A small camera leans its head out until it puts 42 N mm on the base, whose foot bears at 28.5 mm radius. Please add at least 25 g low down, so that it resists a cable tug better.

The weight lies on the base's floor, inside a wall of 28.1 mm radius with a 0.6 mm fillet at its foot. A circuit board is 2.7 mm above the floor; a 1 mm foam pad between weight and board, 10 to 21 mm in diameter, stops rattling.

From the centre, four posts of 6.8 mm stand at (±16.1, ±11.2). Two mounting screws with 5.6 mm heads slide from x −7 to 0 at y ±14.8. A cable tie, 5.6 mm wide, hangs 1 mm below the board in the middle. The camera stands in ordinary room air, 0 to 40 °C. Yearly need: 300,000.

At least 25 g in less than 2.7 mm of height asks for a dense, cheap sheet. I take 2 mm mild steel, DC01, which leaves 0.7 mm for the squeezed foam. A 54 mm disc stays clear of the fillet at the wall.

Four 7.1 mm holes pass the posts with 0.15 mm all round, and locate the disc. Two slots, 7 mm wide, leave 0.7 mm beside the sliding screw heads. The 10 mm bore clears the cable tie. What remains is 1,878 mm² × 2 mm × 7.85 g/cm³ = 29.5 g. Aluminium of the same shape would give only 10 g.

The profile is flat, so it is pierced and blanked. The narrowest web, between a slot and a post hole, is 2.7 mm, more than the sheet's thickness. Tumbling takes off the burrs and zinc plating protects the cut edges.

The model, in CadQuery:

```python
"""Ballast."""

from math import cos, radians, sin
import cadquery as cq

BASE_SCREW_R = 19.6
BASE_SCREW_ANGLE = 35
POST_D = 6.8
KEYHOLE_Y = 14.8
KEYHOLE_L = 7
BALLAST_R = 27
BALLAST_T = 2
BALLAST_HOLE = POST_D + 0.3
BALLAST_SLOT = 7
BALLAST_BORE = 10
BASE_SCREWS = [(i * BASE_SCREW_R * cos(radians(BASE_SCREW_ANGLE)), j * BASE_SCREW_R * sin(radians(BASE_SCREW_ANGLE))) for i in (-1, 1) for j in (-1, 1)]
KEYHOLES = [(-KEYHOLE_L / 2, j * KEYHOLE_Y) for j in (-1, 1)]

ballast = (
    cq.Workplane("XY")
    .circle(BALLAST_R)
    .circle(BALLAST_BORE / 2)
    .extrude(BALLAST_T)
    .pushPoints(BASE_SCREWS)
    .circle(BALLAST_HOLE / 2)
    .cutThruAll()
    .pushPoints(KEYHOLES)
    .slot2D(KEYHOLE_L + BALLAST_SLOT, BALLAST_SLOT)
    .cutThruAll()
)

result = ballast
```
